A mains vacuum motor, 900 W and 1 kg, stands upright in a home dock. We need the lower half of its housing, 60,000 a year. Datum: motor axis, heights from the floor, in mm.

The fan stage is 100 across from 119 to 155, the motor frame 70 across from 59 to 119, narrowing below to a foot 40 across from 53 down to 47, with a 24 mm boss down to 43. A rubber washer, 40 × 24 × 5, goes under the frame and is squeezed to 4.5. Beside the foot the frame has two lugs, out to radius 34.5, with slots that are open below, 2.2 wide, opposite each other on the y axis, outside radius 28.5, from 49 to 57. Torque peaks at 0.5 N m.

The upper half meets yours at 133 with a spigot 104.3 across and 2 deep. Both are screwed to three bosses, tops at 130.5, at radius 60 and 60°, 180° and 300°, with 3 mm screws. The cup hangs through an 87 mm hole in a deck at 99.6 to 104.4. Exhaust, drawn in through a 36 mm eye, must leave downward. The motor must touch rubber only, except to stop it turning.

Fire safety and vibration rule this part. It surrounds a mains motor, so I mould it in PC-ABS V0.

It is a stepped cup with 2.4 mm walls. The upper bore is 105.2 mm, about 2.5 mm clear of the fan stage. The lower part is 82 mm outside, so it drops through the deck, and leaves about 3 mm round the motor frame. The floor's inside is at 42.5, which gives the washer its 4.5 mm; a low ring keeps the washer centred.

Two keys, 1.8 mm wide, stand in the frame's slots. With play on both sides they touch only when the motor twists. At peak each takes 0.5 / (2 × 0.032) = 8 N.

Six slots in the floor let the exhaust out past the motor. Together they open about 17 cm². The gap round the frame, about 7 cm², is tighter than the 10 cm² eye and needs testing.

With flat webs between these slots the floor would be too weak. Squeezed by a tenth, a washer of medium rubber presses at about 0.45 MPa on 8 cm², some 350 N, and six webs only 2.5 mm wide carry this to the wall. Flat, each would bend at over 40 MPa, and PC-ABS bears less than 20 for years. So each web has a rib on top, 2.2 mm wide, from the washer's ring to the wall. Four ribs are 10 mm high. The two in line with the keys are 5.5 mm high, to pass under the motor's lugs, and from radius 29 the keys stiffen them. All stay about 1 mm clear of the motor.

Each rib carries 58 N. I reckon it as a plain bar held by the wall alone, as deep as rib and floor together. A tall one, 12.4 mm deep, takes 58 × 16 = 930 N mm at the wall and bends at 16 MPa. A low one, 7.9 mm deep, takes 58 × 7 = 410 N mm where the key begins and bends at 18 MPa.

Three ears, 2.5 mm thick, rest on the bosses and are clamped under the upper half.

The model, in CadQuery:

```python
"""Fan cup. The lower half of the housing in which the dock's fan floats."""

from math import cos, radians, sin, tan
import cadquery as cq

DRAFT = 0.6
LARGE = 3  # thread-forming screws
EAR, EAR_D = 2.5, 8  # lug under a screw head
DOCK_WALL = 2.4
TURBINE_H = 36
TURBINE_TOP = 155
TURBINE_L = 72
POD_R, POD_LOW_R, POD_STEP, POD_SEAM, POD_CUSHION, TURBINE_KEY = 55, 41, 110, 133, 4.5, 1.8
POD_LOW = TURBINE_TOP - TURBINE_H - TURBINE_L - POD_CUSHION - DOCK_WALL

wall, base, top = DOCK_WALL, POD_LOW + DOCK_WALL, POD_SEAM


def stepped(r, r_low, z_top, z_step, z_low):
    """Two round stages, each true to size at its top and narrowing downward by the draft."""
    slope = tan(radians(DRAFT))
    return (
        cq.Workplane("XZ")
        .polyline([
            (0, z_low),
            (r_low - (z_step - z_low) * slope, z_low),
            (r_low, z_step),
            (r - (z_top - z_step) * slope, z_step),
            (r, z_top),
            (0, z_top),
        ])
        .close()
        .revolve(360, (0, 0, 0), (0, 1, 0))
    )


def rib(r0, r1, width, height, angle):
    """A radial rib on the floor that is true to size at its top and grows toward its root."""
    grow = 2 * height * tan(radians(DRAFT))
    return (
        cq.Workplane("XY", origin=((r0 + r1) / 2, 0, base))
        .rect(r1 - r0 + grow, width + grow)
        .extrude(height, taper=DRAFT)
        .rotate((0, 0, 0), (0, 0, 1), angle)
    )


ears = (
    cq.Workplane("XY", origin=(0, 0, top - EAR))
    .polarArray(POD_R, 60, 360, 3)
    .slot2D(10 + EAR_D, EAR_D)
    .extrude(EAR)
)
part = (
    stepped(POD_R, POD_LOW_R, top, POD_STEP, POD_LOW)
    .union(ears)
    .cut(stepped(POD_R - wall, POD_LOW_R - wall, top, POD_STEP + wall, base))
)

ring = cq.Workplane("XY", origin=(0, 0, base)).circle(44 / 2).circle(40.4 / 2).extrude(3)
part = part.union(ring)

for angle in (90, 270):  # keys that keep the motor from turning
    part = part.union(rib(29, POD_LOW_R - wall + 0.4, TURBINE_KEY, 13, angle))
for angle in range(30, 360, 60):  # ribs carry the washer's load over the webs between the slots; the two on the y axis pass under the motor's lugs
    part = part.union(rib(21.5, POD_LOW_R - wall + 0.4, 2.2, 5.5 if angle % 180 == 90 else 10, angle))

slots = (
    cq.Workplane("XY", origin=(0, 0, POD_LOW))
    .polarArray(30 * cos(radians(17)), 0, 360, 6)
    .slot2D(2 * 30 * sin(radians(17)) + 11, 11, 90)
    .extrude(wall)
)
holes = (
    cq.Workplane("XY", origin=(0, 0, top - EAR))
    .polarArray(POD_R + 5, 60, 360, 3)
    .circle((LARGE + 0.4) / 2)
    .extrude(EAR)
)

result = part.cut(slots).cut(holes)
```
